We need 600 a year of the upper half of a belt clamp, two for each robot. It presses the back of a fixed 25 mm toothed belt, which pulls up to 900 N, into a toothed base of 72 x 56 mm. Measured from the middle of the base's top face, the base has M5 threads at x = ±26, y = ±19 mm, and M8 screws at x = ±24 mm pass through both halves into the beam; they must allow about 5 mm of shift along the belt (y). A horizontal M5 tension screw pulls at the end y = -28 mm, 5 mm above the base. At the other end, an idler 66 mm in diameter and 32 mm wide comes as near as y = 47 mm, its axis 30 mm up. Beside it, a shock absorber's 15 mm pad, 2 mm up and at x = 28 mm on one clamp but x = -28 mm on the other, which is turned round, strikes the clamp's end with 2.9 kN.

The pad and the idler want opposite things at the same end: one needs a face to hit at y = 28 mm, the other needs room. So the plate keeps the base's full outline and gets a notch only in the middle, 38 mm wide and 9 mm deep. The idler's rim then clears the notch's floor by 2 mm at the plate's top and its sides by 3 mm, and the ears beside the notch meet the pad.

The plate is 10 mm thick. That puts the tension screw's thread, 18 mm deep, in the middle of the thickness, and leaves 6 mm under the M5 heads, which are sunk by 4 mm. Two slots, 9 x 18 mm, give the M8 screws their shift.

I mill it from mild steel, because the ears take blows and the small thread is used at every retensioning. Blackening protects it without building up on the clamping face.

CAD program (CadQuery, mm):

```python
"""Clamp plate."""

import cadquery as cq

SIDES = (-1, 1)
PITCH = {3: 0.5, 4: 0.7, 5: 0.8, 6: 1.0, 8: 1.25, 10: 1.5}
CLEAR = {3: 3.4, 4: 4.5, 5: 5.5, 6: 6.6, 8: 9, 10: 11, 12: 13.5}
SINK = {4: (8, 4.5), 5: (9.5, 5.5), 6: (11, 6.5), 8: (15, 9)}
CLAMP_W = 72
CLAMP_L = 56
CLAMP_PLATE = 10
RELIEF_W, RELIEF_D = 38, 9  # room for the idler at the end of the travel
CLAMP_SCREWS = [(26 * s, 19 * t) for s in SIDES for t in SIDES]
CLAMP_LOCKS = [(24 * s, 0) for s in SIDES]


def blind_thread(plane, point, m, depth):
    """The cutter for a blind thread that runs in against the plane's normal."""
    face = cq.Workplane(plane, origin=point)
    thread = face.circle(m / 2).extrude(-depth)
    core = face.circle(round(m - PITCH[m], 1) / 2).extrude(-(depth + 2 * PITCH[m]))
    return thread.union(core)


relief = (
    cq.Workplane("XY")
    .center(0, CLAMP_L / 2)
    .rect(RELIEF_W, 2 * RELIEF_D)
    .extrude(CLAMP_PLATE)
    .edges("|Z")
    .fillet(3.5)
)

result = (
    cq.Workplane("XY")
    .rect(CLAMP_W, CLAMP_L)
    .extrude(CLAMP_PLATE)
    .edges("|Z")
    .fillet(3)
    .cut(relief)
    .faces(">Z")
    .workplane(origin=(0, 0, CLAMP_PLATE))
    .pushPoints(CLAMP_LOCKS)
    .slot2D(18, CLEAR[8], 90)
    .cutThruAll()
    .faces(">Z")
    .workplane(origin=(0, 0, CLAMP_PLATE))
    .pushPoints(CLAMP_SCREWS)
    .cboreHole(CLEAR[5], SINK[5][0], 4)
    .cut(blind_thread("XZ", (0, -CLAMP_L / 2, CLAMP_PLATE / 2), 5, 18))
)
```
